- Carries a 2 kg motor controller behind a vehicle's equipment bay, and anchors two brake hose ends.
- Datum: middle of the controller, seen from behind the vehicle.
- Controller: 160 wide, 150 high, with two M4 screws at 88 mm left and right, on the middle line.
- Hose ends: M10 x 1 bulkhead unions at 125 mm left and right, 60 mm below datum.
- Support: the rear faces of two upright 40 mm steel tubes, centred 170 mm left and right.
- Other sheets lie on those tubes from 98 mm below datum downward and from 110 mm above it upward.
- The controller is fitted and removed from behind only.
- Spray and vibration; 120 a year.

Two kilograms and a pair of hose ends need only a flat sheet. I use 2 mm S235, laser cut to 360 x 180 with 5 mm corners and welded to the uprights. It laps each tube by 30 mm and leaves the tube's outer 10 mm free for a fillet weld along the sheet's edge. The height covers the controller and stays 8 mm clear of the sheets below.

Once the bay is filled nobody can hold a nut at the front, so the controller's screws go into M4 clinch nuts. Their 5.4 mm holes are drilled to size after cutting. The brake unions pass 10.5 mm holes and are held by their own locknuts, tightened at the front while the bay is still empty, so a pull on a hose goes into the plate and not into the steel pipe. The plate is powder coated after welding.

The model, in OpenSCAD:

```openscad
// Controller plate. The origin is the middle of the controller, and y points down.

$fn = 96;

RAIL_X = 170;
REAR_UNION = [125, 260];
UNION_HOLE = 10.5;
BOX_T = 2;
CONTROLLER = [160, 150, 60];
CONTROLLER_Z = 320;
UNIT_EAR = 8;
CLINCH_HOLE = 5.4;
BOTH = [-1, 1];
eps = 0.1;


// A flat piece about its middle plane; holes: [x, y, diameter].
module plate(size, thickness, holes = [], radius = 0) {
    difference() {
        linear_extrude(thickness, center = true)
            offset(r = radius) offset(delta = -radius)
                square(size, center = true);
        for (h = holes)
            translate([h[0], h[1], 0])
                cylinder(d = h[2], h = thickness + 2 * eps, center = true);
    }
}


// The two screws of a bought electric unit, about its middle.
function unit_holes(size, diameter) =
    [for (end = BOTH) [end * (size[0] / 2 + UNIT_EAR), 0, diameter]];


unions = [for (side = BOTH) [side * REAR_UNION[0], CONTROLLER_Z - REAR_UNION[1], UNION_HOLE]];

plate([2 * RAIL_X + 20, 180], BOX_T, concat(unit_holes(CONTROLLER, CLINCH_HOLE), unions), 5);
```
